On the right side of a drone's tilting camera there is no motor, only a bearing point, and this piece provides it while closing the cheek. From the cheek's outer face, z = 0 and z outward, the cheek goes in to z = -2.3 and has an 8.3 mm bore on the tilt axis. The camera housing's wall lies between z = -2.6 and -3.7 and has a 3.2 mm hole; there must be nothing beyond z = -4.5. The camera swings through 90° at 30° a second. In a hard landing its weight presses on this side with less than 0.5 N. The need is 100,000 a year.

Load and speed are so small that plastic can run on plastic. One ABS piece serves as cap and bearing pin, and there is no separate pin to fit by hand.

The pin is 3 mm thick, which leaves 0.2 mm of play in the camera's hole. It ends at z = -4.0 with a 0.3 mm bevel, so the full thickness of the housing's wall runs on its straight part. The pin grows from the drum's floor, about 5 mm from that wall. There 0.5 N gives 2.5 N mm, or about 1 MPa.

A ring round the pin fills the cheek's bore and is glued in. The space between ring and pin leaves the ring and the floor 1.1 mm thick; a solid plug would sink more. The outside is a drum 12 mm across and 3 mm high with a rounded edge.

The model, in CadQuery:

```python
"""Trunnion cap."""

import cadquery as cq

WALL = 1.1
CAM_HALF = 9.6
CHEEK_X = 9.9
CHEEK_THICK = 2.3
CHEEK_BORE = 8.2
DRUM_R, DRUM_HIGH = 6, 3
TRUNNION_D = 3


def cheek_cap(inside):
    """A drum about z, from the cheek outward, with a spigot in the cheek; inside: the profile from the spigot's end to the axis."""
    tube = CHEEK_BORE / 2
    return (
        cq.Workplane("XZ")
        .polyline([(0, DRUM_HIGH), (DRUM_R - 0.1, DRUM_HIGH), (DRUM_R, 0), (tube, 0), (tube, -1.8), (tube - 0.3, -2.1), *inside])
        .close()
        .revolve(360, (0, 0, 0), (0, 1, 0))
        .faces(">Z")
        .edges()
        .fillet(1.1)
    )


r, floor, tip = TRUNNION_D / 2, DRUM_HIGH - WALL, CAM_HALF - WALL - 0.3 - CHEEK_X - CHEEK_THICK

result = cheek_cap([(3.0, -2.1), (2.9, floor), (r + 0.1, floor), (r, -2.1), (r, tip + 0.3), (r - 0.3, tip), (0, tip)])
```
